- Function: join a carton gripper to a robot's tool flange.
- Datum: the flange's face and axis.
- Flange above: 200 mm across, with a recess 100 mm wide and 8 mm deep. M12 threads stand every 30° on a 160 mm circle; at 60° a 12 mm dowel takes the place of a thread. Angles run anticlockwise, seen from above, from the line through the axis that is square to the gripper's beams.
- Gripper below: two parallel 40 x 40 mm beams, their centre lines 105 mm each side of the axis. Each is held from below by four M8 screws, 45 and 85 mm either side of its middle, and located by a 10 mm dowel at its middle.
- Heads of the flange screws must fit between the beams.
- Loads: 180 kg in all, and 1,500 Nm about the axis.
- Quantity: 300 a year. Every kilogram here is taken from the payload.

Two bolt patterns and two sets of dowels must agree, so the plate is milled, drilled and reamed from one piece. Aluminium 6061-T6 saves payload, and anodising protects it.

At 250 x 220 mm it covers both beams and all eight of their screws. It is 18 mm thick, so the M8 holes are tapped right through with 18 mm of thread. A 6 mm pilot, 99.85 mm across, enters the flange's recess without reaching its floor.

Six M12 screws, every 60° from 30°, are enough positions to spread the load. Their heads reach 78 mm to each side, 7 mm short of the beams.

The dowels carry the torque, so the beam screws need not. At 210 mm apart each takes 1,500 / 0.21 = 7.1 kN. In holes 12 mm deep, that presses on the aluminium with 60 MPa. The flange's dowel alone would take 18.8 kN, or 130 MPa, still about half the alloy's yield strength.

The model, in FreeCAD:

```python
"""Adapter plate."""

import math
import FreeCAD as App
import Part
from FreeCAD import Vector

LEAD_IN = 0.8
EASY = 0.15
TOOL_PCD = 160
TOOL_PILOT = 100
POINT = 0.364  # height of a drill point, per radius
Z = Vector(0, 0, 1)


def polar(radius, angle, z=0):
    return Vector(radius * math.cos(math.radians(angle)), radius * math.sin(math.radians(angle)), z)


def circle_of(pcd, count, first=0):
    return [polar(pcd / 2, first + 360 * k / count) for k in range(count)]


def corners(length, width):
    return [(i * length / 2, j * width / 2) for i, j in ((1, 1), (-1, 1), (-1, -1), (1, -1))]


def blind_hole(at, along, d, depth):
    """A drilled hole from at, with the drill's point beyond its depth."""
    r = d / 2
    wall = Part.makeCylinder(r, depth, at, along)
    tip = Part.makeCone(r, 0, r * POINT, at + along * depth, along)
    return wall.fuse(tip)


def through_hole(x, y, d):
    return Part.makeCylinder(d / 2, ADAPTER[2] + 2, Vector(x, y, BEAM_TOP - 1))


TOOL_DOWEL, *TOOL_HOLES = circle_of(TOOL_PCD, 12, 60)
TOOL_BOLTS = TOOL_HOLES[::2]
ADAPTER = (250, 220, 18)
BEAM_X = 105
BEAM_TOP = -ADAPTER[2]
ADAPTER_YS = (45, 85)
ADAPTER_SCREWS = [p for y in ADAPTER_YS for p in corners(2 * BEAM_X, 2 * y)]
BEAM_DOWELS = [blind_hole(Vector(x, 0, BEAM_TOP), Z, 10, 12) for x in (BEAM_X, -BEAM_X)]
ADAPTER_DOWEL = blind_hole(TOOL_DOWEL, -Z, 12, 12)
ADAPTER_HOLES = [
    *[through_hole(p.x, p.y, 13.5) for p in TOOL_BOLTS],
    *[through_hole(x, y, 8) for x, y in ADAPTER_SCREWS],
]

# plate with rounded corners
plate = Part.makeBox(*ADAPTER, Vector(-ADAPTER[0] / 2, -ADAPTER[1] / 2, BEAM_TOP))
plate = plate.makeFillet(14, [e for e in plate.Edges if abs(e.Length - ADAPTER[2]) < 0.01])

# pilot spigot with its lead-in
pilot = Part.makeCylinder((TOOL_PILOT - EASY) / 2, 6)
pilot = pilot.makeChamfer(LEAD_IN, [e for e in pilot.Edges if abs(e.CenterOfMass.z - 6) < 0.01])

blank = plate.fuse(pilot).removeSplitter()
result = blank.cut([ADAPTER_DOWEL, *BEAM_DOWELS, *ADAPTER_HOLES]).removeSplitter()
Part.show(result)
```
